Inside an aluminium robot wrist, a bevel pinion runs in two 35 × 55 × 10 mm ball bearings at the bottom of a deep bore. Hold their outer rings against the shoulder below them.

Measure from the bearings' exposed face, outward along the axis:
- 0 to 111 mm: bore of 56 mm.
- At 111 mm: a flat floor in an 88 mm recess, with three M4 threads on a 68 mm circle.
- From 123 mm: a fixed reducer face closes the recess.
- On the axis: a circlip 42 mm across turns just above the bearings, and a 28 mm drive tube turns behind it.

The pinion pushes with about 400 N, either way. The wrist warms by some 40 °C in work. It must come out again for repair, and only the outer rings may be touched. Quantity: 60 a year.

The floor with its threads is 111 mm from the bearings, so the holder is a long sleeve with a flange. It's round throughout, and is turned and bored from 6061-T6. The wrist is aluminium too. A steel sleeve would grow about 0.05 mm less over 111 mm at 40 °C, and would let the bearings loose by that much.

The body is 55.9 mm in the 56 mm bore, so it slides in and out by hand. Its tip steps down to 54.6 mm, just inside the bearing's 55 mm, and bears on the outer ring only. The 48 mm bore clears the circlip by 3 mm all round.

An 80 mm flange, 6 mm thick, takes three M4 screws. With their 4 mm heads it stands 10 mm high, 2 mm short of the reducer. At the tip the wall carries 400 N over 532 mm², 0.75 MPa, so stiffness and fit set its size, not strength.

Under the flange the sleeve is made 111.5 mm long, 0.5 mm more than the bore is deep. At just 111 mm it wouldn't surely hold the bearings: each may be up to 0.12 mm narrower than its 10 mm, which would leave the pair loose by up to 0.24 mm. At assembly the tip is faced until the length is the measured depth plus 0.02 to 0.05 mm, so that the screws press the tip on the ring before the flange meets the floor. With the narrowest bearings the faced sleeve keeps up to 0.29 mm of the spare length, which leaves 0.21 mm for the tolerances of bore and sleeve.

The model, in FreeCAD:

```python
"""Bearing sleeve. Holds the outer rings of the bevel pinion's bearings against their shoulder.

The bearings' exposed face, from which the brief measures, is at z = 84; the flange is toward +z."""

import math
import FreeCAD as App
import Part
from FreeCAD import Vector


def ring(pcd, count, first=0):
    """Evenly spaced points on a circle."""
    return polar(pcd, [first + 360 * k / count for k in range(count)])


def polar(pcd, angles):
    return [(pcd / 2 * math.cos(math.radians(a)), pcd / 2 * math.sin(math.radians(a))) for a in angles]


CLEAR = {3: 3.4, 4: 4.5, 5: 5.5, 6: 6.6, 8: 9, 10: 11, 12: 13.5, 16: 17.5, 20: 22}
BEARINGS = {"6801": (12, 14.9, 21, 5), "6901": (12, 16.2, 24, 6), "6805": (25, 28.8, 37, 7), "6907": (35, 41, 55, 10),
            "6808": (40, 44, 52, 7), "2214": (70, 87.5, 125, 31)}  # bore, inner ring, outside, width; all sealed, and greased for life
B_BEARING_X = 64
PINION_SEAT_X = B_BEARING_X + 2 * BEARINGS["6907"][3]
BUSH_D = 56
BUSH_BORE = 48
BUSH_X = 195
BUSH_SPARE = 0.5  # the tip is faced at assembly, to the measured depth plus 0.02 to 0.05; until then the flange stands this far off its floor
BUSH_FLANGE_X = BUSH_X + BUSH_SPARE
BUSH_FLANGE = (80, 6)
BUSH_HOLES = ring(68, 3, 90)


def hole(shape, d, a, b, spots):
    """Cuts round holes along z from a to b."""
    return shape.cut([Part.makeCylinder(d / 2, b - a, Vector(x, y, a)) for x, y in spots])


def turn(profile):
    """Revolves a section of (radius, place along the axis) corners."""
    points = [Vector(r, 0, z) for r, z in profile]
    face = Part.Face(Part.makePolygon(points + points[:1]))
    return face.revolve(Vector(0, 0, 0), Vector(0, 0, 1), 360)


def bush_profile():
    """Along z from the bearings to the flange."""
    (flange, t), bore, r, nose = BUSH_FLANGE, BUSH_BORE / 2, BUSH_D / 2 - 0.05, BEARINGS["6907"][2] / 2 - 0.2
    return [(bore, PINION_SEAT_X), (nose, PINION_SEAT_X), (nose, PINION_SEAT_X + 4), (r, PINION_SEAT_X + 5), (r, BUSH_FLANGE_X), (flange / 2, BUSH_FLANGE_X), (flange / 2, BUSH_FLANGE_X + t), (bore, BUSH_FLANGE_X + t)]


sleeve = turn(bush_profile())
sleeve = hole(sleeve, CLEAR[4], BUSH_FLANGE_X, BUSH_FLANGE_X + BUSH_FLANGE[1], BUSH_HOLES)

result = sleeve
Part.show(result)
```
